- Keeps water that runs down a lidar out of the holes in the deck beneath it.
- Datum: lidar axis at (0, 0).
- Lidar: flat foot, 58 in diameter, held by three M3 screws from below on a 46 circle, the first at 45°.
- Deck: flat, painted aluminium. A cable hole of 14 is centred 12 from the axis, at 225°.
- Gap between foot and deck once screwed down: 0.8.
- The lidar must sit level, and its cable must not be pinched.
- Indoors, dripping water, no pressure.
- 800 a year.

A flat ring of EPDM does this. The rubber resists ageing and water, and stays soft.

It is cut 1 mm thick and squeezed to 0.8. That fifth is enough against dripping water, and thin rubber lets the lidar sit level even if the three screws aren't equally tight.

The outside matches the foot at 58, so no edge sticks out to hold water. The cable hole reaches 12 + 7 = 19 from the axis. The bore of 40 therefore clears it by 1 mm and leaves the cable free. The ring is 9 wide, with 4.3 of rubber outside the screw holes, so these are sealed as well.

Laser cutting from sheet needs no die, which suits 800 a year.

The part in CadQuery (millimetres):

```python
"""Lidar gasket."""

import cadquery as cq

LIDAR_PCD = 46
LIDAR_FOOT_D = 58
GASKET_T = 1
GASKET_BORE = 40
CLEAR = {2.5: 2.9, 3: 3.4, 4: 4.5, 5: 5.5, 6: 6.6}


def make_lidar_gasket():
    """Keeps what runs down the lidar out of the deck's holes; drawn as thick as it is cut."""
    return (
        cq.Workplane("XY")
        .circle(LIDAR_FOOT_D / 2)
        .circle(GASKET_BORE / 2)
        .polarArray(LIDAR_PCD / 2, 45, 360, 3)
        .circle(CLEAR[3] / 2)
        .extrude(GASKET_T)
    )


result = make_lidar_gasket()
```
